Each hoist chain of our pallet lift runs as a loop round a small return sprocket near the floor. Design the piece that holds this sprocket and lets a fitter tension the chain.

Datum is the sprocket's axis in its middle setting, 85 mm above the floor. The sprocket turns on an M20 bolt; its hub is 50 mm wide, and its end face bears on your part. A steel arm, 40 wide, starts flush with that hub face and runs away from the sprocket; its top lies 49.1 below the axis. Straight above your part, the lowered carriage comes down to 125 above the axis.

Chain pitch is 31.75 mm. A stretched chain is shortened by two links at a time. The return runs carry no load, only about 250 N each from tensioning, so 500 N upward, 25 mm in front of the hub face. Dusty hall. 80 a year.

The sprocket has to move up and down and stay clamped, so I use an upright plate with a vertical slot, standing on the arm and welded to it. It is laser-cut from 9.5 mm S235, which gives outline and slot in one cut, and painted after welding.

The slot is 21 mm wide for the M20 bolt and lets it travel 31.75 mm. Lowering the sprocket takes up twice its travel, so the full slot equals two chain pitches: when it is used up, two links come out and the bolt goes back to the top.

The plate is 56 wide, which leaves 17.5 mm beside the slot. The 500 N acts about 30 mm from the plate's middle, 15 Nm. Across the two strips beside the slot that is 28 MPa. The top ends 45 above the axis, 80 mm clear of the lowered carriage. The corners have a 3 mm radius.

The model, in FreeCAD:

```python
"""Return plate."""

import FreeCAD as App
import Part
from FreeCAD import Vector

T10 = 9.53
T16 = 15.88

HOIST_PITCH = 31.75
RETURN_Z = 85
RETURN_ARM = dict(w=40, h=20)


def slot(d, travel, depth):
    """A slot along z, through a plate that lies on the YZ plane."""
    r, h = d / 2, travel / 2
    outline = Part.Wire([
        Part.LineSegment(Vector(0, r, -h), Vector(0, r, h)).toShape(),
        Part.Arc(Vector(0, r, h), Vector(0, 0, h + r), Vector(0, -r, h)).toShape(),
        Part.LineSegment(Vector(0, -r, h), Vector(0, -r, -h)).toShape(),
        Part.Arc(Vector(0, -r, -h), Vector(0, 0, -h - r), Vector(0, r, -h)).toShape(),
    ])
    return Part.Face(outline).extrude(Vector(depth, 0, 0))


def make_return_plate():
    """The return sprocket's bolt slides down its slot to tension the hoist chain."""
    bottom = T16 + RETURN_ARM["h"] - RETURN_Z
    plate = Part.makeBox(T10, 2 * 28, 45 - bottom, Vector(0, -28, bottom))
    corners = [e for e in plate.Edges if e.BoundBox.XLength > T10 / 2]
    plate = plate.makeFillet(3, corners)
    return plate.cut(slot(21, HOIST_PITCH, T10))


result = make_return_plate()
Part.show(result)
```
